Four battery packs stand side by side on top of a drone's body, and this piece carries them. Origin at the centre of the battery box.
- Each pack weighs 4.65 kg and sees up to 4.3 g, at full thrust without cargo. Its body is 250 x 60 mm; below it a foot of 230 x 44 mm reaches 50 mm down, its corners rounded to 4 mm. Foot and body are flush at one end; at the other, the foot's right-hand corner, looking toward the flush end, is cut by 14 mm.
- Packs lie along x at y = -102, -34, 34 and 102, with their flush ends at x = +140, -140, -140 and +140.
- A pack must go in one way only, by hand, in gloves.
- Two level side frames carry the piece, from x = 140 to 150 on either side, with M4 threads at (±145, ±102). An M5 hand screw through the frame locks each pack down at its flush end.
- End walls have their inner faces at y = ±133.
- Rain and sun.

A flat plate with four openings does the whole job: the pack's body rests on the rim, and its foot locates it. Each opening follows the foot with 0.5 mm of play at the sides and back, cut corner included, so a pack turned round won't drop in. At the flush end the opening stops at the side frame, which then backs the foot.

The plate is 300 x 265 mm. The end walls stand 266 mm apart, and a plate of that full length jams if it is cut a tenth too long; 265 mm gives 0.5 mm of play at either wall. That leaves 23 mm between openings, but only 8 mm outside the outer ones. A pack is stiff and bears near its ends, at most 30 mm from a frame. One corner brings 4.65 x 9.81 x 4.3 / 4 = 49 N, so the narrow strip sees 1,470 N·mm. In 3 mm sheet that is about 123 MPa, easy for 7075-T6.

It is laser-cut and anodised, with four 4.5 mm holes for the frame screws.

CAD program (CadQuery, mm):

```python
"""Battery deck. x and y count from the centre of the battery box, z from the plane of the drone's arms, 112 mm below the plate."""

import cadquery as cq

BOX_X, BOX_Y, BOX_TOP, BOX_DECK_T, FRAME_T = 150, 133, 115, 3, 10
FRAME_TOP, FRAME_MID = BOX_TOP - BOX_DECK_T, BOX_X - FRAME_T / 2
BATTERY_L = 250
BATTERY_SHIFT = 15
BATTERY_YS, BATTERY_SIDES, BATTERY_END = (-102, -34, 34, 102), (1, -1, -1, 1), BATTERY_SHIFT + BATTERY_L / 2
WELL_L = 230
WELL_W = 44
WELL_KEY = 14
WELL_PLAY = 0.5
HALVES = [0, 180]
BAYS = [(y, HALVES[s < 0]) for y, s in zip(BATTERY_YS, BATTERY_SIDES)]
CLEAR = {3: 3.4, 4: 4.5, 5: 5.5, 6: 6.6}


def well(grow=0):
    """A pack's foot, through the deck, grown on three sides; its lock end lies flush with the side frame."""
    back, end, side = BATTERY_END - WELL_L - grow, BATTERY_END, WELL_W / 2 + grow
    return (
        cq.Workplane("XY", origin=(0, 0, FRAME_TOP))
        .polyline([(back, side), (back, WELL_KEY - side), (back + WELL_KEY, -side), (end, -side), (end, side)])
        .close()
        .extrude(BOX_DECK_T)
        .edges("|Z")
        .fillet(4)
    )


FRAME_TOP_HOLES = [(s * FRAME_MID, y) for s in (-1, 1) for y in BATTERY_YS[::3]]

deck = (
    cq.Workplane("XY", origin=(0, 0, FRAME_TOP))
    .rect(2 * BOX_X, 2 * BOX_Y - 1)  # 0.5 of play at either end wall
    .extrude(BOX_DECK_T)
    .edges("|Z")
    .fillet(1)
)
for y, angle in BAYS:
    deck = deck.cut(well(WELL_PLAY).rotate((0, 0, 0), (0, 0, 1), angle).translate((0, y, 0)))

holes = (
    cq.Workplane("XY", origin=(0, 0, FRAME_TOP))
    .pushPoints(FRAME_TOP_HOLES)
    .circle(CLEAR[4] / 2)
    .extrude(BOX_DECK_T)
)
deck = deck.cut(holes)

result = deck
```
